A substation's roof slopes one way on each module. This part closes the roof's open end, the one with the ridge on the right and the eave on the left, seen from outside. Zero is the ridge plane, the wall's end face and the top of the wall frame.

- The deck falls 4.5°, from 239 mm high at the ridge to 42 mm at 2500 mm, and overhangs to 2554 mm.
- The deck's end edge lies 40 mm outside the wall. It stands up 50 mm, square to the slope, and turns inward 22 mm.
- Ridge beam and eave beam run out to that edge. Each has a flange 45 mm wide at the level of the wall frame, at 0 to 45 and 2455 to 2500 mm.
- The wall frame is 40 mm wide.
- Keep rain and fingers out, also from below the overhang (IP23). Wind is 1 kPa.
- Nothing may rise more than 560 mm above the wall frame.
- 120 a year.

The opening is a long taper, so the part is one laser-cut sheet of 2 mm S235 with its two long edges folded. It follows the deck's underside out to the end of the eave.

The lower edge turns in 80 mm: 40 mm closes the overhang from below and 40 mm lies on the wall frame. This flange stops 46 mm from the ridge plane and 46 mm short of the eave beam's face, which leaves 1 mm to each beam's flange.

In front of both beams the sheet runs 6 mm further down than where the fold begins, to the level of the wall frame. The beams' flanges are only 2.5 mm thick, so a straight edge 6 mm above the frame would leave a slot 3.5 mm high open to the rain over each. A relief slot 1 mm wide and 6 mm high lies beside each end of the folded flange. Both slots lie right in front of the 1 mm gaps to the beams' flanges, so they are welded shut after folding.

The upper edge runs up the outside of the deck's standing edge and turns outward 22 mm at the same height. Welded together, the two make a T-shaped rib that stiffens the roof's end, and water drips off clear of the sheet below.

The highest point is about 289 mm above the wall frame, far inside the limit. The upper fold lies at 4.5° to the lower one, so the brake's stops are set anew for it.

The model, in build123d:

```python
"""Left gable. x is 0 on the ridge plane and negative toward the eave; y is 0 on the deck's end edge, 40 mm outside the wall's end face, and grows inward; z is 0 on top of the wall frame."""

from math import atan2, cos, degrees, radians, sin, tan
from build123d import *

MODULE_W = 2500
TUBE = 40
ROOF_PITCH = 4.5
ROOF_T = 2
BEAM_FLANGE = 45
EAVE_H, RIB_H, RIB_LIP, GABLE_OUT, SLOPE_L = 42, 50, 22, 40, 2562
RIDGE_H = EAVE_H + MODULE_W * tan(radians(ROOF_PITCH))
SLOPE = Pos(0, 0, RIDGE_H) * Rot(0, ROOF_PITCH, 0)
PAN_R = 4
PLANES = {"x": Plane.YZ, "y": Plane.XZ, "z": Plane.XY}


def polar(r, angle, centre=(0, 0)):
    return centre[0] + r * cos(radians(angle)), centre[1] + r * sin(radians(angle))


def bearing(a, b):
    return degrees(atan2(b[1] - a[1], b[0] - a[0]))


def outline(*points, radius=0):
    with BuildSketch() as sketch:
        Polygon(*points, align=None)
        if radius:
            fillet(sketch.vertices(), radius)
    return sketch.sketch


def folded(t, *path, r=None):
    """The section of sheet t thick whose middle follows the path, bent at an inside radius r (t if not given), or at one for each bend."""
    radii = r if isinstance(r, list) else [r or t] * len(path)
    headings = [bearing(a, b) for a, b in zip(path, path[1:])]
    turns = [0, *((b - a + 180) % 360 - 180 for a, b in zip(headings, headings[1:])), 0]
    faces = [[polar(side * t / 2 / cos(radians(turn / 2)), heading + turn / 2 + 90, point)
              for point, heading, turn in zip(path, [headings[0], *headings], turns)] for side in (-1, 1)]
    with BuildSketch() as sketch:
        Polygon(*faces[0], *reversed(faces[1]), align=None)
        for side, corners in zip((-1, 1), faces):
            for corner, turn, r in zip(corners[1:-1], turns[1:-1], radii):
                fillet(sketch.vertices().sort_by_distance((*corner, 0))[0], r if side * turn > 0 else r + t)
    return sketch.sketch


def prism(sketch, axis, start, end, mode=Mode.ADD):
    """Extrudes a sketch along x (drawn in y, z), y (in x, z) or z (in x, y)."""
    way = Vector(*(float(axis == name) for name in "xyz"))
    extrude(Pos(way * start) * (PLANES[axis] * sketch), end - start, dir=way, mode=mode)


def on_slope(along, up=0):
    point = (SLOPE * Pos(along, 0, up)).position
    return point.X, point.Z


def deck(x):
    return RIDGE_H - x * tan(radians(ROOF_PITCH))


def make_right_gable():
    mid, neck, corner = ROOF_T / 2, RIB_H - 8, MODULE_W + 5
    fold, eave_beam = ROOF_T + PAN_R, MODULE_W - BEAM_FLANGE
    # In front of both beams the sheet runs down to the wall frame's level; the 1 mm slots beside the folded flange are welded shut
    foot = [(0, 0), (BEAM_FLANGE, 0), (BEAM_FLANGE, fold), (eave_beam, fold), (eave_beam, 0), (corner, 0)]
    with BuildPart() as part:
        prism(outline(*foot, (corner, deck(corner)), on_slope(SLOPE_L), on_slope(SLOPE_L, neck), (0, RIDGE_H + neck / cos(radians(ROOF_PITCH)))), "y", -ROOF_T, 0)
        prism(folded(ROOF_T, (-mid, 10), (-mid, mid), (GABLE_OUT + TUBE, mid), r=PAN_R), "x", BEAM_FLANGE + 1, MODULE_W - BEAM_FLANGE - 1)
        extrude(SLOPE * (Plane.YZ * folded(ROOF_T, (-mid, neck - 2), (-mid, RIB_H - mid), (-RIB_LIP, RIB_H - mid), r=PAN_R)), SLOPE_L, dir=Plane(SLOPE).x_dir)
    return part.part


shape = make_right_gable()

with BuildPart() as part:
    add(shape)
    mirror(about=Plane.YZ, mode=Mode.REPLACE)

result = part.part
```
